- Aft cap of a submerged motor, in the intake stream of a small water jet. It keeps salt water out and takes the impeller's thrust, about 100 N either way.
- Stations in mm along the shaft, increasing aft:
  - motor can: 56 mm outside, 50 mm bore, ends at 119
  - four M4 tie rods on a 64 mm circle, which clamp the cap to the can
  - thrust bearing 22 x 7 mm, 140 to 147
  - two lip seals, 24 mm outside and 7 mm wide each, the last flush at 164
  - impeller hub, 34 mm across, turning from 165
- The shaft is 9.6 mm across ahead of the bearing.
- The bearing must run true to the can's bore.
- Needed: 2,000 a year.

Concentricity rules here, so spigot and bearing seat are turned in one chucking. The material is 6061 aluminium, anodised, which also sheds heat into the stream.

A 9 mm spigot enters the can with 0.06 mm of play on diameter and carries an O-ring. The flange is 74 mm across and 5 mm thick, just enough to take the tie rods' nuts. Behind it the outside tapers from 52 to 34 mm, so the water meets the impeller's hub without a step.

Ahead thrust presses the bearing against a shoulder round an 18 mm bore. Astern thrust goes to a circlip in a 23 mm groove behind it. The seal seat is 24 mm, larger than the bearing's, so bearing and circlip go in from aft before the seals. Round the seals 5 mm of wall remains.

The model, in CadQuery:

```python
"""Motor nose. It holds the thrust bearing and the two shaft seals."""

import cadquery as cq

STATOR_D = 50
CAN_S = 119
SPIGOT_L = 9
FIT = 0.06
GROOVE_W = 2.7
GROOVE_DEEP = 1.5
GROOVE_IN = 3
NOSE_FLANGE_D, NOSE_FLANGE_T, NOSE_D, NOSE_CONE_D, NOSE_CONE_S, NOSE_S, NOSE_BORE = 74, 5, 34, 52, 140, 164, 18
TIE_CIRCLE = 64
BEARING_D = 22
BEARING_W = 7
SEAL_D = 24
SEAL_W = 7
AFT_BEARING_S = 140
BORE_CLIP = (23, 1.1, 1)
CLIP_S = AFT_BEARING_S + BEARING_W
BREAK = 0.5
CLEARANCE = {3: 3.4, 4: 4.5}  # holes for screws


def spigot(bore, foot, way):
    """The outline of a spigot from its foot to its tip, with the O-ring's groove and a lead-in."""
    r, floor = (bore - FIT) / 2, bore / 2 - GROOVE_DEEP
    steps = [(r, 0), (r, GROOVE_IN), (floor, GROOVE_IN), (floor, GROOVE_IN + GROOVE_W), (r, GROOVE_IN + GROOVE_W), (r, SPIGOT_L - BREAK), (r - BREAK, SPIGOT_L)]
    return [(x, foot + way * z) for x, z in steps]


SEAT_R = BEARING_D / 2
FLANGE_S = CAN_S + NOSE_FLANGE_T
NOSE_SPIGOT = spigot(STATOR_D, CAN_S, -1)
NOSE_OUTSIDE = [(NOSE_D / 2 - BREAK, NOSE_S), (NOSE_D / 2, NOSE_S - BREAK), (NOSE_D / 2, NOSE_CONE_S), (NOSE_CONE_D / 2, FLANGE_S),
                (NOSE_FLANGE_D / 2 - BREAK, FLANGE_S), (NOSE_FLANGE_D / 2, FLANGE_S - BREAK), (NOSE_FLANGE_D / 2, CAN_S)]
SEAL_S = NOSE_S - 2 * SEAL_W
NOSE_SEAT = [(SEAL_D / 2 + 0.3, NOSE_S), (SEAL_D / 2, NOSE_S - 0.8), (SEAL_D / 2, SEAL_S), (SEAT_R + 0.3, SEAL_S), (SEAT_R, SEAL_S - 0.3),
             (SEAT_R, AFT_BEARING_S), (NOSE_BORE / 2, AFT_BEARING_S)]

nose = (
    cq.Workplane("XZ")
    .polyline([*NOSE_SPIGOT[::-1], *NOSE_OUTSIDE[::-1], *NOSE_SEAT, (NOSE_BORE / 2, CAN_S - SPIGOT_L)])
    .close()
    .revolve(360, (0, 0, 0), (0, 1, 0))
)
nose = nose.cut(cq.Workplane("XY", origin=(0, 0, CLIP_S)).circle(BORE_CLIP[0] / 2).extrude(BORE_CLIP[1]))
nose = (
    nose.copyWorkplane(cq.Workplane("XY", origin=(0, 0, FLANGE_S)))
    .polarArray(TIE_CIRCLE / 2, 45, 360, 4)
    .hole(CLEARANCE[4])
)

result = nose
```
